Two pump rotors turn in opposite directions at 5,000 rpm and must never touch. This gear drives the second one. Its angle on the shaft is set at assembly, to within 0.02 mm at the pitch circle, and then locked.

Measured outward from the shaft's shoulder:
- Shaft: 14.01 mm seat; the shoulder is about 16 mm across.
- Mating gear: module 1, 44 teeth, 20°, on 44 mm centres, with its teeth from 2 to 14 mm. Backlash of the pair: 0.06 mm.
- Locking bush: enters from the outer end with a taper of 1:5 on diameter, 20 mm at 14 mm from the shoulder. Three M4 screws on a 31 mm circle draw it in.

Worst torque is 2.3 N m, if this rotor drags. The teeth dip in PFPE oil at about 100 °C. We need 300 a year.

Equal speed on 44 mm centres means a second gear of 44 teeth, module 1, with a 12 mm face. The worst tooth force is 2.3 N m / 22 mm = 105 N, which bends the teeth to some 20 MPa. Strength is no issue; wear and accuracy are. I turn the blank from 31CrMoV9, hob it and nitride it, which hardens the flanks with little distortion.

The bore has two jobs. Its first 4 mm, at 14.05 mm, is a pilot that turns freely but closely on the shaft while the rotors are timed. From there a taper opens from 18 to 20 mm for the bush. There is no keyway, as that would fix the angle.

The M4 threads are in the gear, so the screws pull the bush straight into it. On their circle they leave 3.25 mm of metal to the tooth roots. A 24 mm hub, 2 mm high, seats on the shoulder and sets the teeth in line with the mating gear's.

The model, in build123d:

```python
"""Driven gear. Turns on its short pilot bore while the lobes are timed; the taper bush then locks it.

z = 0 is the inner face of the teeth, 2 mm outward from the shaft's shoulder, and z points outward.
SHOULDER_AT and GEAR_AT are measured from the end face of the pump's housing."""

from math import acos, cos, pi, radians, sin, tan
from build123d import *

BELOW = (Align.CENTER, Align.CENTER, Align.MAX)
BOTH = (1, -1)


def polar(r, degrees):
    return r * cos(radians(degrees)), r * sin(radians(degrees))


SHOULDER_AT = 40
MODULE, TEETH, BACKLASH, GEAR_W, GEAR_AT = 1, 44, 0.06, 12, 42
GEAR_HUB_D = 24
GEAR_PILOT_D = 14.05
TAPER_AT, TAPER_D, TAPER = 2, 18, 1 / 5  # the driven gear's taper bore: its floor, its small end and its rise
BUSH_SCREW_R = 15.5
BUSH_SCREWS = [polar(BUSH_SCREW_R, a) for a in (0, 120, 240)]


def outline(plane, *points):
    """A polygon; a third number rounds that corner."""
    with BuildSketch(plane) as sketch:
        Polygon(*[p[:2] for p in points], align=None)
        for u, v, r in (p for p in points if len(p) > 2):
            fillet(sketch.vertices().sort_by_distance((u, v, 0))[0], r)
    return sketch.sketch


def turned(*points, mode=Mode.ADD):
    """Revolves a profile of radius and height about z."""
    revolve(outline(Plane.XZ, *points), Axis.Z, mode=mode)


def bore(places, d, depth):
    """Flat-bottomed or through holes, sunk from each place against its z."""
    with Locations(*places):
        Cylinder(d / 2, depth, align=BELOW, mode=Mode.SUBTRACT)


def gear_teeth():
    """Involute spur teeth at 20 degrees."""
    pitch_r = MODULE * TEETH / 2
    root, tip, base = pitch_r - 1.25 * MODULE, pitch_r + MODULE, pitch_r * cos(radians(20))

    def half(r):
        roll = acos(base / r)
        return ((pi * MODULE - BACKLASH) / 4 / pitch_r + tan(radians(20)) - radians(20) - tan(roll) + roll) * 180 / pi

    with BuildSketch() as sketch:
        with BuildLine():
            for k in range(TEETH):
                a = 360 * k / TEETH
                for s in BOTH:
                    ThreePointArc(*[polar(r, a + s * half(r)) for r in (root, pitch_r, tip)])
                ThreePointArc(polar(tip, a - half(tip)), polar(tip, a), polar(tip, a + half(tip)))
                ThreePointArc(polar(root, a + half(root)), polar(root, a + 180 / TEETH), polar(root, a + 360 / TEETH - half(root)))
        make_face()
    return sketch.sketch


def gear_blank(bore_r, *outer_side):
    """Trims the teeth to the turned blank, whose hub seats on the shaft's shoulder; the profile goes on from the rim to the bore."""
    seat, hub, tip = SHOULDER_AT - GEAR_AT, GEAR_HUB_D / 2, MODULE * (TEETH / 2 + 1)
    extrude(gear_teeth(), 2 * GEAR_W, both=True)
    turned((bore_r, seat + 0.3), (bore_r + 0.3, seat), (hub, seat), (hub, 0, 1), (tip - 0.5, 0), (tip + 0.5, 1), (tip + 0.5, GEAR_W - 1), (tip - 0.5, GEAR_W),
           *outer_side, mode=Mode.INTERSECT)


def taper_radius(z):
    return (TAPER_D + TAPER * (z - TAPER_AT)) / 2


r = GEAR_PILOT_D / 2
with BuildPart() as gear:
    gear_blank(r, (taper_radius(GEAR_W), GEAR_W), (taper_radius(TAPER_AT), TAPER_AT), (r, TAPER_AT))
    bore([(*p, GEAR_W) for p in BUSH_SCREWS], 4, GEAR_W)

result = gear.part
```
